Four bars, 1200 a year, run along a plasma cleaner's glass cup at 45° above and below its axis, space the RF coil and, in the lower two places, carry the cup, which slides in along them. Radii count from the cup's axis: the glass lies at 80, and the coil is 4 mm wire at 86, with 4.5 turns of 16 pitch, starting straight below the axis and 36 before mid-length. Two end plates, 8 thick and 92 apart, hold the bars in slots 8.2 wide from radius 87.8 to 100, or 0.5 farther out for the upper two; each lower bar bears 1.7 kg x 9.81 / (2 cos 45°) = 12 N, next to wire at up to 1.7 kV and glass at up to 80 °C.

PTFE insulates, loses little at radio frequency and lets glass slide without scratches. Each comb is milled from 8 mm strip and 20 high, from radius 80 to 100. Notches 8 deep reach the wire's outside at 88. They are 4.3 wide, since the wire drifts 8 x 16 / 540 = 0.24 along the cup as it crosses the comb.

The wire crosses the four combs 2, 6, 10 and 14 from its start. Nine notches at half the pitch, 8 apart, serve all of them when two combs are turned end for end, so one part does for four places.

The 12 mm back runs on as a tenon, 7 long, at each end, and no thread is cut in soft PTFE. At mid-span 12 N gives 12 x 92 / 4 / (8 x 12² / 6) = 1.4 MPa. Between its shoulders the comb is 91.4 long, which leaves 0.6 for growth when warm.

The part in OpenSCAD (millimetres):

```openscad
// Comb. x runs along the cup from mid-length, and y outward from the comb's inner edge, which lies at radius 80 in the lower two places.

$fn = 96;

CHAMBER_ID = 152;
GLASS = 4;
CHAMBER_OD = CHAMBER_ID + 2 * GLASS;
COIL_R = 86;
COIL_WIRE = 4;
COIL_PITCH = 16;
COIL_TURNS = 4.5;
COIL_L = COIL_PITCH * COIL_TURNS;
ROD_L = 92;
COMB_L = ROD_L - 0.6;  // between its shoulders, with room to grow when warm
COMB_T = 8;
COMB_IN = CHAMBER_OD / 2;
COMB_OUT = 100;
NOTCH_W = COIL_WIRE + 0.3;
NOTCH_H = COIL_R + COIL_WIRE / 2 - COMB_IN;
TENON_L = 7;
TENON_H = COMB_OUT - COMB_IN - NOTCH_H;
NOTCH_XS = [for (k = [0 : 2 * COIL_TURNS - 1]) COIL_PITCH * (k / 2 + 1 / 8) - COIL_L / 2];
eps = 0.01;

module comb() {
    linear_extrude(COMB_T, center = true)
        difference() {
            union() {
                translate([-COMB_L / 2, 0])
                    square([COMB_L, COMB_OUT - COMB_IN]);
                translate([-COMB_L / 2 - TENON_L, NOTCH_H])
                    square([COMB_L + 2 * TENON_L, TENON_H]);
            }
            for (x = NOTCH_XS)
                translate([x - NOTCH_W / 2, -eps])
                    square([NOTCH_W, NOTCH_H + eps]);
        }
}

comb();
```
